The lid closes the lift-out dirt bin of a robot vacuum cleaner, and the owner opens it by hand to empty the bin. Heights are from the floor and positions from the robot's centre, y rearward. It sits in a waisted deck opening of 191 x 99 mm at z = 66, under a cover that leaves room up to z = 72.

The tub's rim is 187 x 95 mm outside and ends at z = 68.5. Barbs 4 mm wide and 0.6 mm proud stand on its front and rear at x = ±42, z = 65. Inside lies a filter whose top is at z = 64.6; it must be held down along its edge and at (±22.5, 18), (±67, 18) and (±22.5, 40). It lies on a frame 2 mm thick with bars 2 mm wide. The frame rests on the tub's ledge along the edge and at (±67, 18), and on the wall of the tub's clean-air shaft at (±22.5, 40); at (±22.5, 18) its bars hang free. The fan's 800 Pa acts under the lid, on about 15,000 mm². Quantity: 50,000 a year.

Suction pulls the lid down with 800 Pa x 0.015 m² = 12 N, and a flat plate this wide would sag between its edges. Six thin feet, standing on the filter where it is to be held, press it down. The four over the tub's ledge and the shaft's wall also support the 1.5 mm top; the two at (±22.5, 18) stand on free bars, which give way and support it little. A lip inside the rim presses the filter down and supports the top along the edge, over the ledge. Feet and lip end at z = 64.5, so they squeeze the sheet by 0.1 mm.

PP lets the skirt spring over the barbs again and again. The skirt is 1.1 mm thick and has four windows, 5 mm wide and 1.6 mm high, which the barbs enter. They pierce it sideways, so the injection mould has slides for them.

The top is at z = 70 with a 1.2 mm rounded edge, and four raised lines add 0.25 mm. That leaves 1.75 mm under the cover.

CAD program (CadQuery, mm):

```python
"""Bin lid."""

import math
import cadquery as cq

DRAFT = 1
LID_HALF = [(0, -60, -39), (29, -20, 10), (65, 3, 30), (53, 25, 41), (22, 60, 8), (0, 80, -20)]
LID_TOP, LID_FOOT, LID_LINES = 70, 63.5, (22.5, 67)
BIN_WALL = 1.2
LID_THICK = 1.5
BARB_W = 4
BARB_X = 42
BARB_Z = 65
LID_FEET = [(LID_LINES[0], 18), (LID_LINES[0], 40), (LID_LINES[1], 18)]
TRAY = 60.4
FRAME_THICK = 2
FILTER_THICK = 1
SIDES = (1, -1)


def sin(angle):
    return math.sin(math.radians(angle))


def cos(angle):
    return math.cos(math.radians(angle))


def tan(angle):
    return math.tan(math.radians(angle))


def both_sides(half):
    """A symmetric outline from its +x half."""
    return half + [(-x, y, r) for x, y, r in reversed(half) if x]


def pairs(points):
    return [(side * x, y) for x, y in points for side in SIDES]


def oblong(length, width, r, x=0, y=0):
    return [(x + i * (length / 2 - r), y + j * (width / 2 - r), r) for i, j in ((1, -1), (1, 1), (-1, 1), (-1, -1))]


def arc_angles(outline):
    """For each circle: where the outline's normal points as it arrives, and how far it turns there."""
    normals = []
    for (x0, y0, r0), (x1, y1, r1) in zip(outline, outline[1:] + outline[:1]):
        lean = (r0 - r1) / math.hypot(x1 - x0, y1 - y0)
        normals.append(math.degrees(math.atan2(y1 - y0, x1 - x0) - math.acos(round(lean) if abs(abs(lean) - 1) < 1e-9 else lean)))
    return [(a, (b - a) % 360 if r > 0 else -((a - b) % 360)) for (_, _, r), a, b in zip(outline, normals[-1:] + normals, normals)]


def plan(outline, grow=0, z=0):
    """The outline as a closed wire at height z, grown outward."""
    arcs = [[(x + (r + grow) * cos(a + turn * k), y + (r + grow) * sin(a + turn * k)) for k in (0, 0.5, 1)]
            for (x, y, r), (a, turn) in zip(outline, arc_angles(outline))]
    end = arcs[0][0]
    wire = cq.Workplane("XY", origin=(0, 0, z)).moveTo(*end)
    for start, middle, following in arcs:
        if math.dist(end, start) > 1e-6:
            wire = wire.lineTo(*start)
        wire = wire.threePointArc(middle, following)
        end = following
    return wire.close()


def drafted(outline, start, end, grow=0, draft=DRAFT):
    """The outline extruded from height start to end, narrowing by the draft as it goes."""
    wires = plan(outline, grow, start), plan(outline, grow - abs(end - start) * tan(draft), end)
    return cq.Workplane(obj=cq.Solid.makeLoft([wire.val() for wire in wires], True))


LID = both_sides(LID_HALF)
LEDGE = TRAY + BIN_WALL
FILTER_Z = LEDGE + FRAME_THICK
TUB_TOP = LID_TOP - LID_THICK
TUB_RIM = -BIN_WALL - 0.1  # outside of the tub's rim, from the lid's outline


def lid_windows():
    """Two bars along y that pierce the lid's skirt in front and behind."""
    return (
        cq.Workplane("XY", origin=(0, 0, BARB_Z - 0.45))
        .pushPoints(pairs([(BARB_X, -80)]))
        .box(BARB_W + 1, 200, 1.6, centered=(True, False, False))
        .cut(drafted(LID, LID_FOOT, LID_TOP, -BIN_WALL, 0))
    )


lip, lip_foot = TUB_RIM - BIN_WALL - 0.1, FILTER_Z + FILTER_THICK - 0.1
lid = (
    drafted(LID, LID_FOOT, LID_TOP)
    .faces(">Z").edges().fillet(1.2)
    .cut(drafted(LID, LID_FOOT, TUB_TOP, 0.1 - BIN_WALL))
    .cut(lid_windows())  # for the tub's barbs
)

# lip and feet that hold the filter down on its ledge and on the shaft's wall
lid = lid.union(drafted(LID, TUB_TOP, lip_foot, lip).cut(drafted(LID, TUB_TOP, lip_foot, lip - BIN_WALL, -DRAFT)))
for x, y in pairs(LID_FEET):
    lid = lid.union(drafted(oblong(0.9, 8, 0.4, x, y), lip_foot, TUB_TOP, draft=-DRAFT))

# four fine cross lines
lines = (
    cq.Workplane("XY", origin=(0, 0, LID_TOP))
    .pushPoints(pairs([(x, 20) for x in LID_LINES]))
    .rect(0.8, 110)
    .extrude(0.25)
    .intersect(plan(LID, -5, LID_TOP).extrude(0.25))
)

result = lid.union(lines)
```
